A small indoor quadcopter stands on four of these. Each also spreads the light of a lamp above it. Heights are measured down from the shoulder that the part butts against.

- The floor is 12.8 mm below the shoulder.
- A round plastic spigot points down from the shoulder: 9.2 mm across at the top, 8.9 mm at its end, 6 mm long, smooth.
- A 3 mm LED stands out of the spigot's end, on its axis, down to 9.2 mm below the shoulder. Nothing may press on it.
- The shoulder is an oval of about 11.6 x 11.2 mm, and should be covered.
- Load: up to 14 N straight down, plus hard landings.
- The user pushes it on and pulls it off by hand, without glue or tools. It must not drop off in flight.
- 800,000 a year.

It has to stretch, cushion and let light through, which points to translucent TPE, injection moulded.

The bore is 0.3 mm smaller than the spigot, so the foot is stretched by about 3% and grips all round. A ring inside, 0.12 mm high and 2 mm below the mouth, bites a little harder. The material is soft enough to be stripped off the mould's core over that ring. The mouth flares to 9.7 mm to find the spigot.

The outside is 12.1 mm across at the top, which covers the oval shoulder, and narrows to the sole. The wall is about 1.2 mm at its thinnest. There, 14 N over about 37 mm² is 0.4 MPa.

The sole is 1.5 mm thick. That leaves 2.1 mm of air under the LED, so a landing loads the walls and not the lamp.

CAD program (build123d, mm):

```python
"""Foot. z = 0 is the floor and z points up; the shoulder is at z = FOOT_TOP."""

import math
from build123d import *

FOOT_TOP = 12.8
SPIGOT_D, SPIGOT_Z, SPIGOT_DRAFT = 9.2, 6.8, 1.5
FOOT = [(6.05, FOOT_TOP), (5.7, 8), (5.0, 4), (4.2, 0.9), (3.2, 0)]  # radius, z
FOOT_SOLE, FOOT_GRIP, FOOT_RING = 1.5, 0.3, 0.12  # the soft foot is stretched 3% over the spigot, and has a grip ring


def foot_body():
    with BuildPart() as part:
        with BuildSketch(Plane.XZ):
            with BuildLine():
                Spline(*FOOT[:-1])
                RadiusArc(FOOT[-2], FOOT[-1], 1.1)
                Polyline(FOOT[-1], (0, 0), (0, FOOT_TOP), FOOT[0])
            make_face()
        revolve(axis=Axis.Z)
    return part.part


def foot_room():
    """The seat on the spigot with its grip ring and lead-in, and the room for the lamp below it."""
    r, lean = (SPIGOT_D - FOOT_GRIP) / 2, math.tan(math.radians(SPIGOT_DRAFT))
    with BuildPart() as part:
        with BuildSketch(Plane.XZ):
            Polygon((0, FOOT_SOLE), (r - 1.8, FOOT_SOLE), (r - 1.3, FOOT_SOLE + 0.5), (r - (FOOT_TOP - SPIGOT_Z + 0.3) * lean, SPIGOT_Z - 0.3),
                    (r - 2.6 * lean, FOOT_TOP - 2.6), (r - 2 * lean - FOOT_RING, FOOT_TOP - 2), (r - 1.4 * lean, FOOT_TOP - 1.4),
                    (r - 0.4 * lean, FOOT_TOP - 0.4), (r + 0.4, FOOT_TOP), (0, FOOT_TOP), align=None)
        revolve(axis=Axis.Z)
    return part.part


with BuildPart() as part:
    add(foot_body())
    add(foot_room(), mode=Mode.SUBTRACT)

result = part.part
```
